At the back of an exhibit truck, two uprights carry the rear of its overhead guard from foot plates near the floor. Above each foot plate, at 878 mm, stands a guard pillar 50 mm square that leans inward by 12 degrees, and a cross bar 80 mm high and 50 mm deep meets the upright's inner face with its middle at 833 mm. Visitors may push the top with 300 N, the guard itself adds little more than 100 N of weight, and the work is indoors; the shop needs two a year.

The pillar above is 50 mm square, so the post takes the same section: 50 × 50 × 2 tube in S235. The leaning pillar's cut end is 51.1 mm wide, and overhangs by only half a millimetre each side, so the weld runs all round.

A push of 300 N at the top, if this post took it alone, gives 300 × 878 / 5,660 = 47 MPa at the foot. The weight adds almost nothing. A thinner section would be strong enough, but would leave a step under the pillar.

The post is sawn square at both ends to 878 mm. The pillar's lean is cut into the pillar, not here, so left and right posts are the same piece. The cross bar's top comes 5 mm below the post's end, which keeps the two welds apart. There are no holes, and paint goes on after welding.

The part in CadQuery (millimetres):

```python
"""Rear post."""

import cadquery as cq


def box(w, h, wall):
    """A stock hollow section."""
    return {"type": "box", "w": w, "h": h, "wall": wall, "r": 2 * wall}


BASE_TOP = 60
PAD_T, FOOT_T = 12, 10
FOOT_TOP = BASE_TOP + PAD_T + FOOT_T
FRAME_TUBE = box(50, 50, 2)
KNEE_Z = 960


def sawn(stock, length):
    """A length of stock along z."""
    w, h, wall, r = stock["w"], stock["h"], stock["wall"], stock["r"]
    bore = (
        cq.Workplane("XY")
        .rect(w - 2 * wall, h - 2 * wall)
        .extrude(length)
        .edges("|Z")
        .fillet(r - wall)
    )
    return cq.Workplane("XY").rect(w, h).extrude(length).edges("|Z").fillet(r).cut(bore)


result = sawn(FRAME_TUBE, KNEE_Z - FOOT_TOP)
```
